In a relay's magnet this rod carries a plunger's 2.3 mm stroke to a sprung contact bridge, and it must not form a magnetic path across the plunger's air gap. From its lower end, a return spring 5 mm in outer diameter pushes up with 1.6 to 3.3 N, an insulating washer of 10 mm with a 5.3 mm bore rests at 1.8 mm, a 2.3 mm DIN 6799 clip, 0.6 mm thick, must sit at 12.1 mm to hold a contact spring of up to 9.6 N, and the plunger's 2.95 mm bore begins at 21.2 mm and is 7 mm deep. In between it slides in 3.2 mm holes; 200,000 are made yearly.

Steel would bridge the air gap, so the rod is brass C260. It is cold headed, its knurl is rolled, and only the clip's groove is turned.

The 3 mm shank has 0.2 mm of play in the 3.2 mm holes and is 0.05 mm larger than the plunger's bore. That is too tight for a plain end, so the last 6 mm are knurled. The rod is 27.2 mm long, so it enters the bore by 6 mm. The last 1 mm stays free, and the plunger can be pressed on to a gauge. A 0.3 mm chamfer starts it.

The head is 7 mm across, enough to overlap the washer's 5.3 mm bore by 0.85 mm all round. A shallow cup in its underside, 0.6 mm deep and narrowing from 6 to 5.3 mm, centres the return spring.

The groove is 2.3 mm in diameter and 0.65 mm wide, which gives the clip 0.05 mm of play. From the springs, its core sees less than 9.6 N / 4.2 mm² = 2.3 MPa.

Pressing the plunger on loads the core far more. A plain shank yields at 0.05 mm of interference, so the bore grips its 57 mm² with some 300 MPa. At a friction of 0.1 that takes 1.7 kN, or about 410 MPa in the core, which is around the yield point of cold-worked C260. The last 6 mm therefore have a rolled straight knurl of 0.5 mm pitch, with 19 grooves of 90°, 3 mm over the crests and 2.5 mm at the roots. Rolling raises the crests, so the blank is headed to about 2.75 mm there. Only the crests bite, each 0.07 mm wide at the bore, on about a seventh of the area; even at three times the pressure that takes 0.7 kN, or 170 MPa.

The model, in FreeCAD:

```python
"""Push rod."""

import FreeCAD as App
import Part
from FreeCAD import Vector

LEDGE_Z = 32.2
FLOOR_Z = 17.5
POCKET_D = 5.3
HEAD_H = 2.4
GAP, OVERTRAVEL = 1.6, 0.7
TIP_H = 0.8
BRIDGE_T = 2
COLLAR_T = 1
INSULATOR_T = 2
ROD_D = 3
ROD_HEAD_D = 7
ROD_HEAD_H = 1.8
CUP_D = 6
CUP_H = 0.6
WASHER_T = 0.5
CLIP_T = 0.6
GROOVE_D = 2.3
CONTACT_SPRING = dict(wire=0.7, outer=6.4, active_coils=2, free_length=5.8, fitted_length=4.8)  # 5.7 N open, 9.6 N shut
STROKE = GAP + OVERTRAVEL
BRIDGE_Z = FLOOR_Z + HEAD_H + 2 * TIP_H + GAP
INSULATOR_Z = BRIDGE_Z - INSULATOR_T
ROD_Z = INSULATOR_Z - ROD_HEAD_H
BUSH_Z = BRIDGE_Z + BRIDGE_T
CONTACT_SPRING_Z = BUSH_Z + COLLAR_T
WASHER_Z = CONTACT_SPRING_Z + CONTACT_SPRING["fitted_length"]
CLIP_Z = WASHER_Z + WASHER_T
GROOVE = (CLIP_Z - ROD_Z - 0.05, CLIP_Z - ROD_Z + CLIP_T)
CAN_T = 1.2
POLE_H = 7
CONE_H = 2.2
KNURL_L = 6
KNURL_PITCH = 0.5  # rolled on a blank headed to 2.75 mm
KNURL_TEETH = 19
POLE_Z = LEDGE_Z + CAN_T
ARMATURE_Z = POLE_Z + POLE_H - CONE_H + STROKE
ROD_L = ARMATURE_Z + KNURL_L - ROD_Z


def make_ring(outer, bore, height):
    """A flat ring, which cuts the clip's groove."""
    return Part.makeCylinder(outer / 2, height).cut(Part.makeCylinder(bore / 2, height))


def make_knurl():
    """The grooves between the knurl's teeth: square prisms, each with a corner towards the axis."""
    r, c = ROD_D / 2, KNURL_PITCH / 2
    corners = [Vector(r + c, 0, 0), Vector(r, c, 0), Vector(r - c, 0, 0), Vector(r, -c, 0)]
    prism = Part.Face(Part.makePolygon(corners + corners[:1])).extrude(Vector(0, 0, KNURL_L))
    return Part.makeCompound(
        [prism.rotated(Vector(0, 0, 0), Vector(0, 0, 1), 90 + 360 * i / KNURL_TEETH) for i in range(KNURL_TEETH)]
    )


shank = Part.makeCylinder(ROD_D / 2, ROD_L)
shank = shank.makeChamfer(0.3, [e for e in shank.Edges if e.BoundBox.ZMin > ROD_L - 0.01])

rod = Part.makeCylinder(ROD_HEAD_D / 2, ROD_HEAD_H).fuse(shank)
rod = rod.cut(Part.makeCone(CUP_D / 2, POCKET_D / 2, CUP_H))
rod = rod.cut(make_ring(2 * ROD_D, GROOVE_D, GROOVE[1] - GROOVE[0]).translated(Vector(0, 0, GROOVE[0])))
rod = rod.cut(make_knurl().translated(Vector(0, 0, ROD_L - KNURL_L)))

result = rod
Part.show(result)
```
